A servo rotor carries ten magnets on a core 60 mm long, built from identical sheets.
- Shaft: seat of 34.05 mm with a keyway 6 mm wide, its floor 15 mm from the axis. The core goes on in one press stroke.
- Magnets: arcs with an inside radius of 31.5 mm, 3 mm thick, each covering 31°, glued on at 36° spacing. They need to be spaced without a jig.
- Torque from magnets to shaft: 21.5 Nm peak, in both directions.
- The ring behind the core has a recess 0.5 mm deep and 52 mm across in the face that meets it. The ring in front is flat.
- The sheets should reach the press as one pack, with no separate joining step.

Output is 20,000 cores a year.

Millions of equal sheets a year call for a progressive die that also joins them. Five half-sheared pegs, 3.02 mm across and 0.3 mm high, press into the 3 mm pits of the next sheet. In the die, though, those same pegs would lock into the pack stamped before, so with pegs on all sheets the packs would come out as one endless column. In one sheet of every 120, therefore, a switched punch makes five 3 mm holes right through in place of the pegs and pits. That sheet is the rear one of its core: its holes still grip the pegs of the sheet in front, and nothing ties it to the pack stamped before. The rear ring's recess then has no pegs to clear and stays empty. The material is 0.5 mm M400-50A.

The 34 mm bore grips the shaft by 0.05 mm. A tab 5.8 mm wide enters the keyway with 0.2 mm of play in width and at the floor, so it keys the core without spoiling its centring. If the tabs carried all the torque, the force would be 21,480/16 = 1340 N, shared along 60 mm.

The outside is 63 mm, to match the magnets. Gaps of 5° between them are 2.75 mm wide at that radius, and nibs 2.5 mm wide and 1 mm high fill these and space the magnets. Five 5 mm holes lie between the pegs.

The part in FreeCAD (millimetres):

```python
"""Rotor lamination."""

from math import cos, radians, sin
import FreeCAD as App
import Part
from FreeCAD import Vector

CORE_SEAT_D = 34
SHEET_T = 0.5
POLES = 10
CORE_D = 63
NIB_W, NIB_H, CORE_HOLES, CORE_HOLE_D, CORE_HOLE_CIRCLE = 2.5, 1, 5, 5, 46
CORE_WAY_W, CORE_WAY_FLOOR, CORE_TAB_PLAY = 6, 15, 0.2  # a tab on each sheet keys the pack to the shaft
LOCK_D, LOCK_H, LOCK_GRIP = 3, 0.3, 0.02  # half-sheared pegs between the holes lock each sheet to the next
Z = Vector(0, 0, 1)


def polar(radius, angle):
    return Vector(radius * cos(radians(angle)), radius * sin(radians(angle)), 0)


def rounded_plate(x, length, width, radius):
    plate = Part.makeBox(length, width, SHEET_T, Vector(x, -width / 2, 0))
    corners = [e for e in plate.Edges if e.BoundBox.ZLength > SHEET_T / 2]
    return plate.makeFillet(radius, corners)


CORE_HOLE_SPOTS = [polar(CORE_HOLE_CIRCLE / 2, 360 / CORE_HOLES * k) for k in range(CORE_HOLES)]
LOCK_SPOTS = [App.Rotation(Z, 180 / CORE_HOLES).multVec(spot) for spot in CORE_HOLE_SPOTS]

lamination = Part.makeCylinder(CORE_D / 2, SHEET_T)
# nibs space the magnets
nib = rounded_plate(CORE_D / 2 - NIB_H, 2 * NIB_H, NIB_W, 0.3)
lamination = lamination.multiFuse([nib.rotated(Vector(), Z, (180 + 360 * k) / POLES) for k in range(POLES)])
lamination = lamination.cut(Part.makeCylinder(CORE_SEAT_D / 2, SHEET_T))
tab = rounded_plate(CORE_WAY_FLOOR + CORE_TAB_PLAY, CORE_WAY_W, CORE_WAY_W - CORE_TAB_PLAY, 0.3)
lamination = lamination.fuse(tab).removeSplitter()
lamination = lamination.cut([Part.makeCylinder(CORE_HOLE_D / 2, SHEET_T, spot) for spot in CORE_HOLE_SPOTS])

# interlocks: the die presses each peg into the pit of the sheet before
# the rear sheet of a core, one in every 120, has holes right through instead, which part it from the pack before
pegs = [Part.makeCylinder((LOCK_D + LOCK_GRIP) / 2, SHEET_T + LOCK_H, spot) for spot in LOCK_SPOTS]
pits = [Part.makeCylinder(LOCK_D / 2, LOCK_H, spot) for spot in LOCK_SPOTS]
lamination = lamination.multiFuse(pegs).removeSplitter().cut(pits)

result = lamination.removeSplitter()
Part.show(result)
```
